A 5.6 g lithium cell hangs under the plate of a small quadcopter, and two of these holders grip it, one toward each end. Measured from the plate's underside, midway between the screws, the cell's axis runs 4.9 mm down; its section is 11 × 6 mm with 2 mm corners. The floor is 8.8 mm down.

Two M1 × 4 screws, 11.88 mm to either side, come up through the holder and the 1 mm plate and need 2 mm of thread above it. The cell is pushed in and pulled out by hand along its length at every flight, yet must stay put in a 30 g knock, which pulls 0.82 N on each holder. The shop's moulds have two halves and no slides. Yearly need: 600.

A strap or latch would be one more thing to fasten at each flight, so the holder is a closed elastic loop in TPU of 95 Shore A. Its inside is 10.6 × 5.6 mm, 0.2 mm a side smaller than the cell, so it stretches 4%.

With a section of 0.8 × 2.6 mm and a modulus taken as 27 MPa, the tension is 0.04 × 27 × 2.08 = 2.2 N. Round the whole loop that presses with 2π × 2.2 = 14 N. At a friction of 0.6 it holds 8 N, ten times the knock, and a hand can still push the cell through. Chamfers of 0.3 mm at both mouths lead it in.

Stretched, the loop ends 8.7 mm down, just off the floor. Arms 1.4 mm thick slope at 45° to 1 mm ears, which leave the screws their 2 mm of thread. The mould draws along the cell, so the ears' 1.2 mm holes lie across the draw and are drilled.

The model, in build123d:

```python
"""Battery holder. A closed loop on two ears, unstretched; y = 0 is the face on the plate, and the cell runs along z."""

import math
from build123d import *

wheelbase = 66
rotor_xy = wheelbase / 2 * math.cos(math.radians(45))
duct_turn = 3.5  # each duct's inboard spoke, off the diagonal
rotors = {"front left": (1, -1, -1, 112, -40), "front right": (-1, -1, 1, 82, -5), "rear right": (-1, 1, -1, 109, -61), "rear left": (1, 1, 1, 38, -24)}
frame_clear_d = 1.2
motor_head_h = 0.5
seat_drop = 9.3
lug_circle_r = 15.3
lug_angle = 58.5
plate_t = 1
plate_top = motor_head_h + seat_drop
plate_z = plate_top - plate_t
cell_w = 11
cell_h = 6
cell_r = 2
strap_t, strap_w, strap_drop, strap_lead_in, strap_fillet = 0.8, 2.6, 1.1, 0.3, 0.8
strap_grip = 0.2  # a side: the loop stretches 4%, and takes cells from 11 x 5.6 to 11.5 x 6.5
ear_t, ear_reach, ear_root_x, arm_t = 1, 1.4, 9.4, 1.4
cell_z = plate_z - strap_drop - strap_t - cell_h / 2
LOW = (Align.CENTER, Align.CENTER, Align.MIN)


def polar(r, angle):
    return r * math.cos(math.radians(angle)), r * math.sin(math.radians(angle))


def duct_place(sx, sy, z=0.0):
    """The duct in that corner, its +x along the inboard spoke."""
    x, y = polar(1, 45 - duct_turn)
    return Pos(sx * rotor_xy, sy * rotor_xy, z) * Rot(0, 0, math.degrees(math.atan2(-sy * y, -sx * x)))


corners = [r[:2] for r in rotors.values()]
lug_places = [polar(lug_circle_r, a) for a in (0, lug_angle, -lug_angle)]
fork_holes = [[tuple((duct_place(*c) * Pos(*p)).position)[:2] for p in lug_places] for c in corners]
strap_x, strap_y = (abs(v) for v in fork_holes[0][0])


def facing(y, z=0.0, x=0.0):
    """A plane across y, whose sketch has x across and z up; it extrudes toward -y."""
    return Plane(origin=(x, y, z), x_dir=(1, 0, 0), z_dir=(0, -1, 0))


def corners_of(sketch, hollow):
    """The sharp corners of the sketch at hand: the hollow ones, or those that stand out."""
    found = []
    for face in sketch.faces():
        ends = [(edge @ t, (edge % t) * (1 - 2 * t)) for edge in face.edges() for t in (0, 1)]
        for vertex in face.vertices():
            between = sum((way for at, way in ends if (at - Vector(vertex)).length < 1e-4), Vector())
            if between.length > 0.3 and face.is_inside(Vector(vertex) + between * 0.02) != hollow:
                found.append(vertex)
    return found


middle, end = cell_z - plate_z, strap_x + ear_reach
w, h, r = cell_w - 2 * strap_grip, cell_h - 2 * strap_grip, cell_r - strap_grip
side = w / 2 + strap_t
shoulder = -ear_t - (ear_root_x - side)
with BuildPart() as holder:
    with BuildSketch() as frame:
        with BuildLine():
            arm = arm_t * math.sqrt(2)
            Polyline((w / 2, shoulder - strap_t), (ear_root_x, -ear_t), (end, -ear_t), (end, 0), (ear_root_x + ear_t - arm, 0), (w / 2 - strap_t, shoulder - 2 * strap_t + arm), close=True)
        make_face()
        mirror(about=Plane.YZ)
        with Locations((0, middle)):
            RectangleRounded(2 * side, h + 2 * strap_t, r + strap_t)
            fillet(corners_of(frame, True), strap_fillet)
            RectangleRounded(w, h, r, mode=Mode.SUBTRACT)
    extrude(amount=strap_w)
    chamfer([e for face in holder.faces().filter_by(Plane.XY) for e in face.inner_wires()[0].edges()], strap_lead_in)
    with Locations(*[facing(0, strap_w / 2, s * strap_x) for s in (1, -1)]):
        Cylinder(frame_clear_d / 2, ear_t, align=LOW, mode=Mode.SUBTRACT)

result = holder.part
```
